Along each long edge of a hen house's droppings tray runs a member that holds a sheet-steel pan and slides between guides; 6,000 are needed a year. The pan is 765 mm long. Its 0.6 mm rim projects 6 mm sideways from the pan's wall, 13 mm above the floor. Between that wall and the fixed kerb outside there is 16.5 mm, and a fixed guide lies 20 mm above the floor. Front and back bars, 14 mm thick and 766 mm apart, close the ends, each with a 3.5 x 40 mm screw 7 mm above the floor. When the full tray is carried by these bars, each side takes 60 N. It gets wet and dirty.

The space fixes most of the section: 14 mm thick and 18 mm high leaves 0.5 mm to the pan, 2 mm to the kerb and 2 mm under the guide, enough for a stained strip that swells.

A kerf 1.5 mm wide and 7 mm deep takes the pan's rim, with 1.5 mm of depth to spare. It runs right through, so it comes with the spruce moulding and needs no extra cut.

Carried full, the side is a beam between the end bars: 60 × 766 / 8 = 5,750 N·mm, or about 8 MPa on the kerfed section. Spruce bears that along its grain.

Each end has a 2.5 mm pilot hole, 27 mm deep for the 26 mm of screw that enters. At 7 mm up it passes 4 mm below the kerf, so the screw doesn't split into it. The strip is sawn to 766 mm, drilled in a jig and stained.

CAD program (FreeCAD, mm):

```python
"""Tray side, drawn lying on its outer face: y is the height above the floor, and the kerfed upper face turns to the pan."""

import FreeCAD as App
import Part
from FreeCAD import Vector

PLAY = 1
TRAY_BAR = 14
TRAY_H = 18
TRAY_L = 766
TRAY_SCREW_Z = 7
RIM_Z = 13
KERF_W = 1.5
KERF_D = 7
BIG = 3.5
PILOT = {BIG: 2.5}
FRAME_SCREW = 40


def housed_section(width, thick, low, high, deep):
    """Grooved in its upper face, from y = low to high."""
    face = thick / 2
    return [(0, -face), (width, -face), (width, face), (high, face), (high, face - deep), (low, face - deep), (low, face), (0, face)]


TRAY_SIDE_SECTION = housed_section(TRAY_H, TRAY_BAR, RIM_Z - KERF_W / 2, RIM_Z + KERF_W / 2, KERF_D)


def centred(section, length):
    points = [Vector(-length / 2, y, z) for y, z in section]
    return Part.Face(Part.makePolygon(points + points[:1])).extrude(Vector(length, 0, 0))


def pilot(body, gauge, reach, point, direction):
    """Pilot holes, a little deeper than the screw reaches."""
    return body.cut(Part.makeCylinder(PILOT[gauge] / 2, reach + PLAY, point, direction))


side = centred(TRAY_SIDE_SECTION, TRAY_L)
for end in (-1, 1):
    side = pilot(side, BIG, FRAME_SCREW - TRAY_BAR, Vector(end * TRAY_L / 2, TRAY_SCREW_Z, 0), Vector(-end, 0, 0))

result = side
Part.show(result)
```
